Wanted: a cover for a small circuit board inside a vehicle's nose, 24 a year. It keeps fingers, tools and falling dirt off the board while its five cables stay plugged in.

Datum: the board's centre, and the steel bulkhead behind it as z = 0. The board is 110 x 70 x 1.6, with its underside at z = 10. Four spacers at 100 x 60 end at z = 21.6, each with an M3 thread.

Each plug, with its latch, needs a passage:
- 21 x 13 at (0, 24.5)
- 17.5 x 10 at (±42, 10.5)
- 12 x 13 at (±42, -13.5)

The latches must be reachable by finger; plugged in, they end at z = 29.2. Indoors, 5 to 40 °C, no load but a knock from a hand or cable.

At 24 a year a box with five openings is best printed. I use PETG, with the face down on the bed: the walls then rise straight up, and neither they nor the openings need supports.

The walls and face are 2 mm. Inside it is 114 x 74, which leaves the board 2 mm all round. The face lies on the four spacers, so its outside is at z = 23.6 and the plugs and latches stand 5.6 proud, where a finger can press them.

The walls are 21 deep and stop 0.6 short of the bulkhead. The hood therefore always seats on its spacers and not on its rim, and the gap is too small for a finger. Four 3.4 holes take the M3 screws.

CAD program (CadQuery, mm):

```python
"""Board hood. Shuts a nose board in against the bulkhead; the plugs and their latches stand out through its windows. Its inner face is z = 0."""

import cadquery as cq

CLEAR = {3: 3.4, 4: 4.5, 5: 5.5, 6: 6.6, 8: 9, 10: 11, 12: 13.5, 16: 17.5}  # ISO 273 clearance holes
BOARD_W = 110
BOARD_H = 70
BOARD_T = 1.6
BOARD_PITCH = (100, 60)
SPACER_L = 10
BOARD_PLUGS = {"trunk": (0, 26), "light left": (-42, 12), "light right": (42, 12), "stop left": (-42, -12), "stop right": (42, -12)}
HOOD_WALL = 2
HOOD_PLAY = 2
HOOD_GAP = 0.6
HOOD_LATCH = 1.5
HOOD_WINDOWS = {"trunk": (21, 13), "light": (17.5, 10), "stop": (12, 13)}  # round a Micro-Fit 3.0 plug and its latch; mated, it stands 5.6 proud of the hood

w, h, deep = BOARD_W + 2 * HOOD_PLAY, BOARD_H + 2 * HOOD_PLAY, 2 * SPACER_L + BOARD_T - HOOD_GAP
hood = (
    cq.Workplane("XY", origin=(0, 0, HOOD_WALL))
    .rect(w + 2 * HOOD_WALL, h + 2 * HOOD_WALL)
    .extrude(-deep - HOOD_WALL)
    .edges("|Z")
    .fillet(2 * HOOD_WALL)
)
cavity = cq.Workplane("XY").rect(w, h).extrude(-deep).edges("|Z").fillet(HOOD_WALL)
hood = hood.cut(cavity)
for name, (x, y) in BOARD_PLUGS.items():
    window = (
        cq.Workplane("XY")
        .center(x, y - HOOD_LATCH)
        .rect(*HOOD_WINDOWS[name.split()[0]])
        .extrude(HOOD_WALL)
        .edges("|Z")
        .fillet(1)
    )
    hood = hood.cut(window)
hood = hood.faces(">Z").workplane(origin=(0, 0, 0)).rarray(*BOARD_PITCH, 2, 2).hole(CLEAR[3])

result = hood
```
